- Cross member under the wires of a refrigerator shelf.
- The shelf's frame is a loop of 10 mm steel rod. Its two side rods have their axes 380 mm apart, and the member spans between them.
- Twelve 4 mm wires run from front to back, 30 mm apart. They lie on top of the frame, their undersides 5 mm above the rods' axis, and must touch the member for resistance welding.
- Two members divide the 664 mm depth into thirds.
- Load: 445 N (45 kg), spread over the shelf.
- The whole shelf is coated after welding. Cold, damp, food acids.
- Two to a table: 3,000 a year.

Wires running over three equal spans put 0.37 of the load on each inner support, so this member carries about 165 N. Over its length of 370 mm the moment is 165 × 370 / 8 = 7,600 Nmm.

A 10 mm round rod has a section modulus of 98 mm³, which gives 78 MPa and about 1 mm of sag. A 6 mm rod would see 360 MPa, which reaches the yield of S355. The 10 mm size has a second merit: on the same axis as the frame its top touches the wires at the right height, so everything lies flat in the welding jig.

It is sawn square from S355 rod, and its ends butt against the side rods. The epoxy coat over the finished shelf keeps the damp off, so stainless is not needed.

The model, in OpenSCAD:

```openscad
// Left shelf bearer.

$fn = 96;

LEFT = 54;
MULLION_X = 490;
MULLION_W = 64;
ROD_D = 10;
STAND_OFF = 12;

shelf_start = LEFT + STAND_OFF;
shelf_end = MULLION_X - MULLION_W / 2 - STAND_OFF;

cylinder(d = ROD_D, h = shelf_end - shelf_start - ROD_D);
```
